- Floor of a drone's centre frame: ties four arm blocks together and carries the electronics.
- Datum: centre.
- Arm blocks, 59 wide, on the diagonals: M4 threads at radii 212 and 244, 25.5 either side.
- Legs, 18 mm, pass at (±160, ±160).
- Side panels, outer faces 185 out: M3 threads 176 out, at 0 and ±115 along each side.
- M4 posts at (±78, ±52).
- Power board on M3 standoffs with 4.2 mm shanks at (±64, 86) and (±64, 138); control board on M3 dampers at (±37, ±29).
- Cable grommets for 14 mm holes at (-80, 173) and (-173, -80).
- Each arm lifts 140 N at radius 700; a similar plate lies 70.5 mm above.
- Water that gets in must run out.
- 200 a year.

Each arm's lift reaches this plate as a pull in its plane. About the middle of the four screws the moment is 140 N x 472 mm = 66 N m, and over 70.5 mm between the plates that is 940 N. The narrowest place is beside the leg's hole, where 43 mm of width remains: 940 / (43 x 1.5) = 15 MPa. So 1.5 mm of 6061-T6 is enough, and each screw bears on its hole with about 39 MPa.

Everything is in one plane, so the plate is a single laser cut with all 50 holes, and the cut sets the arms' positions to each other. It is then anodised.

The outline is a 370 mm square with its corners cut off. An ear as wide as the arm block runs out on each diagonal to radius 251, 7 mm beyond the outer screws. The leg holes are 20 mm, so that the legs are located by their seats and not by thin sheet. Four 3 mm holes at (±120, ±120) drain the floor.

CAD program (build123d, mm):

```python
"""Bottom plate."""

import math
from build123d import *

ARMS = (45, 135, 225, 315)
CLEAR = {3: 3.4, 4: 4.5, 5: 5.5}
CLINCH_HOLE = 4.2
FOLD_R = 275
ROOT_W = 59
ROOT_SCREW_X, ROOT_SCREW_Y = (-63, -31), 25.5
FRAME_HALF, PLATE = 185, 1.5
LOW_EAR = FOLD_R - 24
PANEL_SCREW_IN = 9
LOW_SCREW_X, TOP_SCREW_X = (-115, 0, 115), (-115, -38, 38, 115)
LEAD_X = 80
LEAD_IN_Y = 12
LEAD_HOLE = 14
WEEP_HOLE, WEEP_PITCH = 3, 240  # four drain holes, on a square of 240
SPACERS = [(x, y) for x in (78, -78) for y in (52, -52)]
POWER_AT = (0, 118)
POWER_HOLES = [(x, y) for x in (64, -64) for y in (20, -32)]
CONTROL_HOLES = [(x, y) for x in (37, -37) for y in (29, -29)]
LEG_D = 18
LEG_AT = 160


def spot(place, *xyz):
    return (place * Pos(*xyz)).position


FACES = (0, 90, 180, 270)
INNER_HOLES, OUTER_HOLES = ([tuple(spot(Rot(0, 0, a), FOLD_R + x, s * ROOT_SCREW_Y, 0))[:2] for a in ARMS for s in (1, -1)] for x in ROOT_SCREW_X)
PLATE_ROOT_HOLES = INNER_HOLES + OUTER_HOLES
LOW_HOLES, TOP_HOLES = ([tuple(spot(Rot(0, 0, a), x, PANEL_SCREW_IN - FRAME_HALF, 0))[:2] for a in FACES for x in row] for row in (LOW_SCREW_X, TOP_SCREW_X))
LEAD_HOLES = [tuple(spot(Rot(0, 0, a), LEAD_X, LEAD_IN_Y - FRAME_HALF, 0))[:2] for a in (180, 270)]
POWER_POSTS = [(POWER_AT[0] + x, POWER_AT[1] + y) for x, y in POWER_HOLES]


def plate_outline(ear, panel_holes):
    with BuildSketch(mode=Mode.PRIVATE) as outline:
        Rectangle(2 * FRAME_HALF, 2 * FRAME_HALF)
        chamfer(outline.vertices(), ROOT_W / math.sqrt(2))
        for a in ARMS[:2]:
            RectangleRounded(2 * ear, ROOT_W, 3, rotation=a)
        with Locations(*PLATE_ROOT_HOLES, *SPACERS):
            Circle(CLEAR[4] / 2, mode=Mode.SUBTRACT)
        with Locations(*panel_holes):
            Circle(CLEAR[3] / 2, mode=Mode.SUBTRACT)
    return outline.sketch


with BuildPart() as plate:
    with BuildSketch():
        add(plate_outline(LOW_EAR, LOW_HOLES))
        with GridLocations(2 * LEG_AT, 2 * LEG_AT, 2, 2):
            Circle(LEG_D / 2 + 1, mode=Mode.SUBTRACT)
        with Locations(*LEAD_HOLES):
            Circle(LEAD_HOLE / 2, mode=Mode.SUBTRACT)
        with GridLocations(WEEP_PITCH, WEEP_PITCH, 2, 2):
            Circle(WEEP_HOLE / 2, mode=Mode.SUBTRACT)
        with Locations(*POWER_POSTS):
            Circle(CLINCH_HOLE / 2, mode=Mode.SUBTRACT)
        with Locations(*CONTROL_HOLES):
            Circle(CLEAR[3] / 2, mode=Mode.SUBTRACT)
    extrude(amount=PLATE)

result = plate.part
```
